A therapist steers a wheeled gait trainer from behind, moving about 200 kg with the patient aboard, and may jerk the handle with 300 N at its middle to cross a door sill. The handle joins the flat rear faces of two 40 mm square steel posts, 730 mm apart between centres, at 1,185 mm above the floor. A sheet cover begins 22 mm above that level and stands 22 mm behind the posts' rear faces, and gloved hands need 70 mm of free depth behind it; the yearly need is 100, for indoor use with disinfectant wiping.

One bent tube does the whole job: two short legs and a level bar across the full 730 mm, so that the therapist can push with hands close together or wide apart. I choose S235, which can be welded straight to the posts and coated with them.

A 25 mm tube fits the hand and stays about 9 mm below the cover's edge. With a 1.5 mm wall its section modulus is 614 mm³. The 300 N jerk gives 300 × 730 / 4 = 55 Nm at mid-span, or 89 MPa.

The bar's centre lies 110 mm behind the posts. That leaves 97 mm to the posts and 75 mm to the cover, enough for gloves. Both corners have a 60 mm centreline radius, and the ends are sawn square for the flat post faces. The posts close both ends, and without a vent trapped hot air could blow a pinhole through the last weld. A 4 mm hole, drilled before welding in the underside of the right leg, 25 mm from its end, lets the air out. It faces down, so that disinfectant doesn't run in.

CAD program (build123d, mm):

```python
"""Push handle. The origin is the middle of the right leg's end, on the post's rear face; x points up, y along the bar to the left post and z to the rear."""

from build123d import *

TUBE = 40
FRAME_X = 365
HOOP_D = 25
HOOP_WALL = 1.5
HOOP_R = 60
HANDLE_Y = 130
VENT_HOLE = 4
VENT_AT = 25  # from the right leg's end, clear of the weld and the bend
HANDLE_PATH = [(0, 0), (0, HANDLE_Y - TUBE / 2), (2 * FRAME_X, HANDLE_Y - TUBE / 2), (2 * FRAME_X, 0)]
path = HANDLE_PATH
radius = HOOP_R
diameter = HOOP_D
wall = HOOP_WALL

with BuildPart() as tube:
    with BuildLine(Plane.YZ) as centre:
        FilletPolyline(*path, radius=radius)
    with BuildSketch():
        Circle(diameter / 2)
        Circle(diameter / 2 - wall, mode=Mode.SUBTRACT)
    sweep(path=centre.line)
    with Locations(Location(Plane((-diameter / 2, 0, VENT_AT), z_dir=(-1, 0, 0)))):  # in the underside; lets the air out during welding
        Hole(VENT_HOLE / 2, diameter / 2)

result = tube.part
```
